The part transmits a small motor's torque to the first wheel of a servo gear train. The motor gives 2.1 mN·m at stall and 17,500 rpm, reverses constantly, and has a plain 1 mm steel shaft.

Measured from the motor's front face, its nose ends at 0.8 mm and the shaft at 3.8 mm. The wheel to be driven is polyamide, with 23 teeth, module 0.2 and a 25° pressure angle. Its teeth are thinner than standard and reach less far past the pitch circle, to leave room for thick ones on the pinion: it measures 4.88 mm over the tips and 3.96 mm over the roots, and each tooth is 0.214 mm thick at the pitch circle. Its axis is 3.3 mm away and its face runs from 2.6 to 3.4 mm. Another wheel passes 1.87 mm from the shaft's axis, between 1.5 and 2.3 mm.

The pinion must not slip or work loose. We need 200,000 a year.

At 3.3 mm centres and module 0.2 the pair has 33 teeth, so the pinion gets 10. It is 2.52 mm across, which clears the passing wheel by 0.6 mm.

The shaft has no flat, so a press fit carries the torque: the bore is reamed to 0.985 mm, 0.015 under the shaft. Only 0.3 mm of metal is left between bore and tooth roots. A plastic this thin would creep and let go; brass holds the fit and runs well against polyamide.

Drawn pinion rod already has the teeth. Each piece is then only faced, drilled, parted off and reamed, which suits the volume better than cutting ten tiny teeth every time.

The length is 2 mm, more than the 0.8 mm face needs, because the press fit uses all of it. It also leaves room for error in how far the pinion is pushed on.

The part in FreeCAD (millimetres):

```python
"""Motor pinion. Pressed on the motor shaft; z = 0 is its end toward the motor, 1.6 mm from the motor's front face."""

import math
import FreeCAD as App
import Part
from FreeCAD import Vector

MODULE = 0.2
PINION = 10
PINION_TIP = 1.3
WHEEL_TIP = 0.7
CLEARANCE = 0.3
THICK = 0.4
BACKLASH = 0.04
PRESSURE_ANGLE = 25
MOTOR_PINION_L = 2
MOTOR_PINION_BORE = 0.985


def polar(radius, degrees):
    return Vector(radius * math.cos(math.radians(degrees)), radius * math.sin(math.radians(degrees)), 0)


def involute(angle):
    return math.tan(angle) - angle


def spline(points):
    curve = Part.BSplineCurve()
    curve.interpolate(points)
    return curve.toShape()


def gear_outline(module, count, tip, depth, clearance, thick, backlash):
    """Involute teeth with round roots; one tooth points along +X."""
    alpha, pitch = math.radians(PRESSURE_ANGLE), 360 / count
    base = module * count / 2 * math.cos(alpha)
    root, foot = tip - depth - clearance * module, max(base, tip - depth)
    thickness = (math.pi / 2 + thick - backlash / module / 2) / count
    radii = [foot + (tip - foot) * share for share in (0, 0.1, 0.3, 0.6, 1)]
    flank = [(r, math.degrees(thickness + involute(alpha) - involute(math.acos(min(1, base / r))))) for r in radii]
    edges = []
    for k in range(count):
        middle = k * pitch
        rising = [polar(r, middle - half) for r, half in flank]
        falling = [polar(r, middle + half) for r, half in flank]
        edges.append(spline(rising))
        edges.append(Part.LineSegment(rising[-1], falling[-1]).toShape())
        edges.append(spline(falling[::-1]))
        edges.append(Part.Arc(falling[0], polar(root, middle + pitch / 2), polar(foot, middle + pitch - flank[0][1])).toShape())
    return Part.Face(Part.Wire(edges))


tip = MODULE * (PINION / 2 + PINION_TIP)
depth = MODULE * (PINION_TIP + WHEEL_TIP)
outline = gear_outline(MODULE, PINION, tip, depth, CLEARANCE, THICK, BACKLASH)
pinion = outline.extrude(Vector(0, 0, MOTOR_PINION_L))
bore = Part.makeCylinder(MOTOR_PINION_BORE / 2, MOTOR_PINION_L + 2, Vector(0, 0, -1))

result = pinion.cut(bore)
Part.show(result)
```
